Design the lower half of a water tank that feeds a mist nozzle in a household robot. Place x and y from the nozzle's axis, heights from the floor.

- Holds at least 45 mL of tap water and stays tight for life, also upside down.
- A separate ABS top closes it permanently. Its underside lies at 62, with corners at (−27.5, −17.5), (50.5, −17.5), (50.5, 32.5), (7.5, 32.5), (7.5, 13.5) and (−27.5, 13.5), all rounded by 8 mm. A lip on it reaches 2 mm down, 1.6 mm inside that outline.
- An 8 mm wick stands on the axis with its lower end at 42. A spring of 7.5 mm diameter, 6 mm long when fitted, pushes it up from below.
- Free room: down to 38, and within 8 mm of the axis down to 30.
- 100,000 a year.

The top is ABS and must be joined for life, so I mould the cup in ABS too and weld them. The rim carries a ridge 0.4 mm high with a 0.2 mm tip, which melts first and closes the joint all round.

The outline follows the top. Walls are 1.5 mm, so its lip enters with 0.1 mm of play. The inner floor lies at 42: about 2,830 mm² × 20 mm is 57 mL, and wick and draft leave about 55.

The spring would hold the wick 6 mm above a flat floor and strand that water. It therefore sits in a sump of 8.6 mm bore with its floor at 36, and the wick ends level with the tank's floor. The outer floor edge is rounded by 2 mm and the inner by 0.5, which keeps the wall even.

CAD program (CadQuery, mm):

```python
"""Tank."""

import math
import cadquery as cq

DRAFT = 1  # degrees
WALL = 1.5  # of the small mouldings
FLOOR_BLEND = 2
NOZZLE_AT = (-2.5, -104)
TANK, TANK_CORNER = [(-30, -121.5), (48, -121.5), (48, -71.5), (5, -71.5), (5, -90.5), (-30, -90.5)], 8  # 55 mL
TANK_FLOOR, TANK_RIM = 40.5, 62
WELD_H, WELD_TIP, WELD_FLANK = 0.4, 0.2, 37  # energy director on the rim, drawn before it melts down
SUMP_D, SUMP_Z = 8.6, 36  # seat of the wick's spring


def slope(height, angle=DRAFT):
    return height * math.tan(math.radians(angle))


def from_nozzle(at):
    return at[0] - NOZZLE_AT[0], at[1] - NOZZLE_AT[1]


def tank_outline(z, grow=0):
    """The tank's stepped outline at the height z, offset outward by grow."""
    corners = cq.Wire.makePolygon([cq.Vector(*from_nozzle(at), 0) for at in TANK], close=True)
    wire = corners.fillet2D(TANK_CORNER, corners.Vertices()).moved(cq.Location((0, 0, z)))
    outline = cq.Workplane("XY", origin=(0, 0, z)).newObject([wire]).toPending()
    return outline.offset2D(grow) if grow else outline


def drafted(grow, root, tip, draft=DRAFT):
    """Extrudes the outline from the height root, where it has its full size, to the height tip."""
    return tank_outline(root, grow).extrude(tip - root, taper=draft)


def tank_body(inset):
    root = TANK_FLOOR + WALL
    sump = (
        cq.Workplane("XY", origin=(0, 0, root))
        .circle(SUMP_D / 2 + WALL - inset)
        .extrude(SUMP_Z - WALL + inset - root, taper=DRAFT)
    )
    return (
        drafted(-inset, TANK_RIM - WELD_H, TANK_FLOOR + inset)
        .faces("<Z")
        .edges()
        .fillet(FLOOR_BLEND - inset)
        .union(sump)
    )


rim = TANK_RIM - WELD_H
result = (
    tank_body(0)
    .union(drafted((WELD_TIP - WALL) / 2 + slope(WELD_H, WELD_FLANK), rim, TANK_RIM, WELD_FLANK))
    .cut(drafted(-(WELD_TIP + WALL) / 2, TANK_RIM, rim, WELD_FLANK))
    .cut(tank_body(WALL))
)
```
